Folding glasses hinge at the nose. This is the right half of that bridge, and it joins the right rim to the pivot. Origin on the pivot axis, y up along it, z forward, the right eye at negative x.

The left half has a tab 1.3 mm thick and 3 mm across, centred at y = 0. An M1.4 screw, 3.6 mm long under its head, enters from above at y = 1.6; its tightness must set the friction. The halves turn 180 degrees and stop on each other at both ends: at x = 0 when open, at z = 0 when folded.

The rim's plane lies 1.95 mm ahead of the pivot, leaned 2.4 and raked 2 degrees. The rim has a 90 degree ridged back; near the joint it curves at R7 about (-16.5, -5.3) in its own plane. It is brazed on.

Spreading the temples puts 144 N mm on the joint. Skin and sweat; 200,000 a year.

A forked, leaning shape this small suits metal injection moulding, in 316 stainless for sweat, with the screw hole drilled and tapped afterwards.

Two ears, 3 mm across, leave a 1.35 mm slot for the 1.3 mm tab. The upper ear is 0.93 mm thick with a free 1.5 mm hole, so the screw can draw it down onto the tab. The lower is 1.33 mm thick and tapped, which gives four turns of thread.

Ahead of the pivot the body ends in a flat face at x = 0, which meets its partner from 1.6 to 3 mm forward. Spreading the temples presses the faces together about 2.3 mm from the axis, and the ears take about 144 / 2.3 = 63 N.

From there an arm tapers down and outward to the rim. Just before the rim it is about 2.6 x 2.1 mm, so 144 N mm bends it to about 75 MPa. Its end is cut to straddle the rim's ridge 0.6 mm deep, which locates it for brazing.

CAD program (CadQuery, mm):

```python
"""Bridge fork."""

import math
import cadquery as cq

RIM_X = -56.2
RIM_AHEAD = 1.95
RIM_CORNER = 8.5
LOCK_Y = -11
RIM_ARCS = [(3.6, 7, 70), (0, 69, 26), (0, 23, 15), (1, 7, 73), (0, 19, 24), (0, 17, 50), (0, 50, 12)]  # straight, radius, turn
BEVEL_LAND = 0.1
SCREW_D = 1.4
SCREW_HOLE = 1.5
LOCK_SCREW_L = 5
EYE_R, EYE_ROOM, JOINT_TOP, JOINT_BOTTOM = 1.5, 1.6, 1.6, -2
SLOT = 1.35
PIVOT_LEAN, PIVOT_RAKE = 2.4, -2  # folded, the end pieces pass each other and the pads have room
BRIDGE_FRONT, BRIDGE_BLOCK, BRIDGE_REACH, BRIDGE_DROP, BRIDGE_ROOT, BRIDGE_T = 3, 2.4, 11.5, 3.5, 2.3, 1.8
SEAT = 0.6  # bridge, end piece and lock block straddle the rim's ridge this deep, which locates them for brazing


def rim_path(inset=0):
    """The rim's ridge, clockwise from the lock: arcs, a straight bottom, a corner and a straight side."""
    path = cq.Workplane("XY").moveTo(RIM_X + inset, LOCK_Y)
    heading = 90
    for straight, radius, turn in RIM_ARCS:
        if straight:
            path = path.polarLine(straight, heading)
        chord = 2 * (radius - inset) * math.sin(math.radians(turn / 2))
        along = math.radians(heading - turn / 2)
        path = path.tangentArcPoint((chord * math.cos(along), chord * math.sin(along)))
        heading -= turn
    corner = RIM_CORNER - inset
    return path.hLineTo(RIM_X + RIM_CORNER).tangentArcPoint((-corner, corner)).close()


def bevelled_eye(inset, depth):
    """A plate of the eye's shape, with a 90 degree bevel of that depth round its edge."""
    plate = rim_path(inset).extrude(depth + BEVEL_LAND / 2, both=True)
    return plate.faces("|Z").edges().chamfer(depth)


def level(y):
    """A workplane square to a joint's screw: x across, z forward; it extrudes downward."""
    return cq.Workplane("XZ", origin=(0, y, 0))


def screw_hole(x, z, thread_top):
    """A screw's way through a joint: free above thread_top, tapped below it."""
    return (
        level(thread_top)
        .moveTo(x, z).circle(SCREW_D / 2).extrude(LOCK_SCREW_L)
        .moveTo(x, z).circle(SCREW_HOLE / 2).extrude(-LOCK_SCREW_L)
    )


# the rims' plane, seen from the bridge pivot
FRONT = (
    cq.Location((0, 0, 0), (1, 0, 0), PIVOT_RAKE)
    * cq.Location((0, 0, 0), (0, 0, 1), PIVOT_LEAN)
    * cq.Location((0, 0, RIM_AHEAD))
)


def bridge_seat(side):
    """The room that a rim takes, seen from the pivot."""
    seat = bevelled_eye(0, SEAT).union(rim_path(SEAT).extrude(BRIDGE_FRONT, both=True))
    if side > 0:
        seat = seat.mirror("YZ")
    return cq.Workplane(obj=seat.val().moved(FRONT))


def bridge_half(side, layers):
    """On the pivot's axis y. The face x = 0 is the stop when open, z = 0 when folded. Each of the layers is an ear's top and bottom."""
    # only the knuckle leans: both roots meet their rims at one height
    root_x, root_y, _ = (FRONT * cq.Location((side * BRIDGE_REACH, -BRIDGE_DROP, 0))).toTuple()[0]
    length = 2 * BRIDGE_DROP + JOINT_TOP
    half = (
        level(JOINT_TOP)
        .polyline([(0, 0), (0, BRIDGE_FRONT), (root_x, BRIDGE_FRONT),
                   (root_x, BRIDGE_FRONT - BRIDGE_T), (side * BRIDGE_BLOCK, 0)])
        .close()
        .extrude(length)
        .cut(level(JOINT_TOP).circle(EYE_ROOM).extrude(length))
    )
    outline = (
        cq.Workplane("XY")
        .polyline([(0, JOINT_TOP), (side * BRIDGE_BLOCK, JOINT_TOP), (root_x, root_y + BRIDGE_ROOT / 2),
                   (root_x, root_y - BRIDGE_ROOT / 2), (side * BRIDGE_BLOCK, JOINT_BOTTOM), (0, JOINT_BOTTOM)])
        .close()
        .extrude(BRIDGE_FRONT, both=True)
    )
    half = half.intersect(outline)
    for top, bottom in layers:
        eye = (
            level(top)
            .circle(EYE_R).extrude(top - bottom)
            .polyline([(0, 0), (0, EYE_ROOM), (side * EYE_ROOM, EYE_ROOM), (side * EYE_ROOM, 0)])
            .close()
            .extrude(top - bottom)
        )
        half = half.union(eye)
    return half.cut(bridge_seat(side))


drilled = True

fork = bridge_half(-1, [(JOINT_TOP, SLOT / 2), (-SLOT / 2, JOINT_BOTTOM)])
if drilled:
    fork = fork.cut(screw_hole(0, 0, -SLOT / 2))

result = fork
```
